- The body of a driven wheel for a small indoor cart; 40 a year.
- Datum: wheel axis z, outward.
- Tyre: a rubber band of 92 mm bore, 100 mm outside, bonded on from z = 31 to 57.
- Hub: 58 mm flange with its face at z = 50 and back at z = 44.5; pilot 22 mm across and 2 mm high; six M4 threads, 5.5 mm deep, on a 48 mm circle.
- Standing still inside the wheel: a bearing housing 32 mm across, up to z = 43.5. Just behind the wheel, a cover of 66 mm ends at z = 29.5.
- Nothing may pass z = 65.
- Loads: 0.4 N m of torque and a 200 N knock at the tyre.

The tyre must run round a housing that stands still, so the wheel is a dish: a rim reaching inward from a web at the outer face. In PA12 powder this shape needs no tooling, which suits forty a year.

The rim is 91.9 mm outside, leaving 0.05 mm a side for the bond. Rim and web are 3.5 mm thick. The tyre's middle lies about 11 mm inboard of the web, so a knock bends the web. Six ribs, 2.5 mm wide, tie the rim to the centre pad behind it.

The pad is 60 mm across and 7 mm thick, and covers the hub's whole face. A 22.3 mm recess fits over the pilot and is 0.4 mm deeper, so the wheel seats on the face. Counterbores sink the M4 heads and leave 2.6 mm beneath them; an M4 x 8 screw then reaches 5.4 mm into the hub. A blind 8 mm hole marks the outer centre.

The model, in build123d:

```python
"""Wheel."""

import math
from build123d import *

M4_CLEAR = 4.5
TYRE_D, TREAD = 100, 4
WHEEL_D = TYRE_D - 2 * TREAD - 0.1  # with room for the bond
WHEEL_IN, WHEEL_OUT = 31, 57
WHEEL_WALL, WHEEL_PAD, WHEEL_PCD, WHEEL_SCREW_SEAT = 3.5, 60, 48, 52.6
WHEEL_HOLE, WHEEL_HOLE_DEPTH, WHEEL_RIB = 8, 3, 2.5
HUB_PILOT = 22
HUB_FACE = 50
HUB_OUT = 52
LEAD_IN = 0.5


def polar(diameter, angles):
    return [(diameter / 2 * math.cos(math.radians(a)), diameter / 2 * math.sin(math.radians(a))) for a in angles]


WHEEL_HOLES = polar(WHEEL_PCD, range(0, 360, 60))


def half_section(points):
    """A turned outline of (radius, z) corners, ready to revolve about z."""
    with BuildSketch(Plane.XZ) as outline:
        with BuildLine():
            Polyline(*points, close=True)
        make_face()
    return outline.sketch


rim, web, pilot, recess, floor = WHEEL_D / 2, WHEEL_OUT - WHEEL_WALL, HUB_PILOT / 2 + 0.15, HUB_OUT + 0.4, WHEEL_OUT - WHEEL_HOLE_DEPTH
with BuildPart() as wheel:
    revolve(half_section([
        (WHEEL_HOLE / 2, WHEEL_OUT), (rim - LEAD_IN, WHEEL_OUT), (rim, WHEEL_OUT - LEAD_IN), (rim, WHEEL_IN + LEAD_IN), (rim - LEAD_IN, WHEEL_IN),
        (rim - WHEEL_WALL, WHEEL_IN), (rim - WHEEL_WALL, web), (WHEEL_PAD / 2, web), (WHEEL_PAD / 2, HUB_FACE),
        (pilot + LEAD_IN, HUB_FACE), (pilot, HUB_FACE + LEAD_IN), (pilot, recess), (0, recess), (0, floor), (WHEEL_HOLE / 2, floor)]), Axis.Z)
    with BuildSketch(Plane.XY.offset(web)):
        with PolarLocations((rim + WHEEL_PAD / 2 - WHEEL_WALL) / 2, 6, 30):
            Rectangle(rim - WHEEL_PAD / 2, WHEEL_RIB)
    extrude(amount=HUB_FACE - web)
    with Locations(*[(x, y, WHEEL_OUT) for x, y in WHEEL_HOLES]):
        CounterBoreHole(M4_CLEAR / 2, WHEEL_HOLE / 2, WHEEL_OUT - WHEEL_SCREW_SEAT)

result = wheel.part
```
